When our barrow is tipped forwards about its axle, something must meet the ground before the tray's lip does, then let the barrow roll on until it is empty. That is this part, and it also props the lip.

Datum: the ground below the axle's middle; x sideways, y forward, z up. The axle is at z 200. Two frame tubes, 32 x 2, end at (±141, 70, 292), level and pointing forwards. The lip's flat underside passes through y 392, z 800 and rises forwards at 6 degrees; two M8 screws come through it, square, at x ±90. The tray's front wall climbs from y -120, z 314 at 44.5 degrees. Tyres are 400 mm across and fill x 238 to 338 on each side.

Landing puts 1,080 N on each side. Wet ground, manure, frost. 2,000 a year.

The lip alone would touch down at about 70 degrees of tilt. I carry the two frame tubes on in the same 32 x 2 S235 tube, spread them to a nose and turn them up into runners; the nose lands at 54 degrees. The runners end in shoulders 520 mm apart, 180 mm below the bar, and lean back from there at 11 degrees to bring the bar under the lip.

At landing, 1,080 N acts about 190 mm from the joint: 205 Nm, or 154 MPa against 235. Rolling over the shoulders doubles the lever, so a full load that sticks may overstress it; to be tested.

The whole hoop is one bent run with a single radius of 96 mm. Two 9 mm holes cross the bar for the lip's screws. Each runner has a 10 mm hole behind the nose, on the underside, and one at the shoulder, which vent it for galvanising and let water out.

The part in CadQuery (millimetres):

```python
"""Tipping hoop.

The origin is the middle of the bar, on the tube's axis: 393 mm ahead of the axle and 784 mm above the ground.
x, y and z point as in the brief. RIM_Y, AXLE_Y and NOSE_Y count from the line of the barrow's legs, 590 mm behind the axle.
"""

from math import cos, radians, sin, tan
import cadquery as cq

TUBE, TUBE_WALL, BEND_R = 32, 2, 96
LEG_X, SPLAY, RISER_SLOPE = 206, 10.5, 52
RAIL_PAST_AXLE = 70
SKID_T = 3
STUB_L, NOSE_X, NOSE_Y, SHOULDER_X, SHOULDER_L, SHOULDER_LEAN = 70, 215, 900, 260, 180, 11
LIP_SCREW_X = 90
NOSE_VENT_AT, SHOULDER_VENT_AT = 110, 55  # holes for galvanising and for water, measured from the corners
FLOOR_Z = 314
BAR_T = 6
VENT = 10
TRAY_L = 1240
TRAY_WALL = 4
RIM_Y, RIM_Z, RIM_RISE = -225, 677, 6
RIM_SCREW_IN = 27
AXLE_Y = 590
HOLE = 9


def unit(a, b):
    return (b - a).normalized()


def polar(length, angle):
    return cq.Vector(length * cos(radians(angle)), length * sin(radians(angle)), 0)


X, Y, Z = cq.Vector(1, 0, 0), cq.Vector(0, 1, 0), cq.Vector(0, 0, 1)
DECK_Z, FOOT_Z = FLOOR_Z - BAR_T - TUBE / 2, SKID_T + TUBE / 2 + BEND_R
HEEL = cq.Vector(LEG_X, 0, FOOT_Z - BEND_R * tan(radians(45 + RISER_SLOPE / 2)))
CREST = HEEL + (polar(1 / tan(radians(RISER_SLOPE)), 90 + SPLAY) + Z) * (DECK_Z - HEEL.z)
RAIL_END = cq.Vector(CREST.x, AXLE_Y + RAIL_PAST_AXLE, DECK_Z)
TRAY = cq.Plane.XY(origin=(0, RIM_Y, RIM_Z)).rotated((RIM_RISE, 0, 0))
LIP_BAR = TRAY.toWorldCoords((0, TRAY_L - RIM_SCREW_IN, -TRAY_WALL - TUBE / 2))
LEAN = cq.Plane.XY().rotated((SHOULDER_LEAN, 0, 0))
NOSE, SHOULDER = cq.Vector(NOSE_X, NOSE_Y, DECK_Z) - LIP_BAR, X * SHOULDER_X - LEAN.zDir * SHOULDER_L
RUNNER = [RAIL_END - LIP_BAR, RAIL_END + Y * STUB_L - LIP_BAR, NOSE, SHOULDER, X * SHOULDER_X]
RUNNER_VENTS = [(NOSE + unit(NOSE, RUNNER[1]) * NOSE_VENT_AT, -Z),  # place on the tube's axis, way out
                (SHOULDER + unit(SHOULDER, RUNNER[-1]) * SHOULDER_VENT_AT, LEAN.yDir)]

path = cq.Wire.makePolygon([*RUNNER, cq.Vector(0, 0, 0)]).fillet(BEND_R)
tube = (
    cq.Workplane(cq.Plane(RUNNER[0], X, Y))
    .circle(TUBE / 2)
    .circle(TUBE / 2 - TUBE_WALL)
    .sweep(path)
)

screw_hole = (
    cq.Workplane(cq.Plane(X * LIP_SCREW_X, X, TRAY.zDir))
    .circle(HOLE / 2)
    .extrude(TUBE, both=True)
)
part = tube.cut(screw_hole)
for p, way in RUNNER_VENTS:
    part = part.cut(cq.Workplane(cq.Plane(p, X, way)).circle(VENT / 2).extrude(TUBE))

result = part.mirror("YZ", union=True)
```
